- Gives an M2 screw a thread in sheet too thin to tap. Three in each compass, 9,000 a year.
- Two sit in a brass lid 1.2 mm thick, in Ø3.1 holes. Each takes an M2 × 5 screw through a frame 2.5 mm thick. The frame's underside must stand 0.4 mm off the sheet.
- That frame has a rebate 1.9 mm deep, which presses a 1.5 mm glass against the sheet through a rubber cord of Ø1.
- The third sits in a round brass case wall, 1 mm thick and Ø58 inside, also in a Ø3.1 hole. Outside, the piece that it holds has a recess of Ø3.1, 0.8 mm deep, to be located by it.
- In the case the screw may pull outward with about 170 N.
- Sheet and wall are painted after this part is in.

One turned piece can serve all three places if its shank suits both walls. I make the shank Ø3 and 1.6 mm long. In the lid it stands 0.4 mm proud and becomes the frame's seat. The cord then has 0.4 + 1.9 − 1.5 = 0.8 mm, a 20 % squeeze that doesn't depend on how hard the screw is turned. In the case it stands about 0.5 mm proud and enters the recess, which locates the neighbour.

The head, Ø4.4 and 0.9 mm thick, lies on the far side of the sheet. The screw's pull goes through it into the wall, and the solder only keeps the bush from turning or dropping out.

The M2 thread runs right through, 2.5 mm or about six turns, which is just what an M2 × 5 screw reaches past the frame. Free-cutting brass turns cleanly and solders well, and the 0.05 mm gap round the shank draws the solder in.

The model, in FreeCAD:

```python
"""Window bush."""

import FreeCAD as App
import Part
from FreeCAD import Vector

M2 = 2
LID_T = 1.2
BUSH_D, BUSH_RISE, BUSH_HEAD_D, BUSH_HEAD_H = 3, 0.4, 4.4, 0.9  # takes the screw
FRAME_Z = LID_T + BUSH_RISE

head = Part.makeCylinder(BUSH_HEAD_D / 2, BUSH_HEAD_H, Vector(0, 0, -BUSH_HEAD_H))
bush = Part.makeCylinder(BUSH_D / 2, FRAME_Z)
hole = Part.makeCylinder(M2 / 2, BUSH_HEAD_H + FRAME_Z + 2, Vector(0, 0, -BUSH_HEAD_H - 1))

result = head.fuse(bush).cut(hole).removeSplitter()
Part.show(result)
```
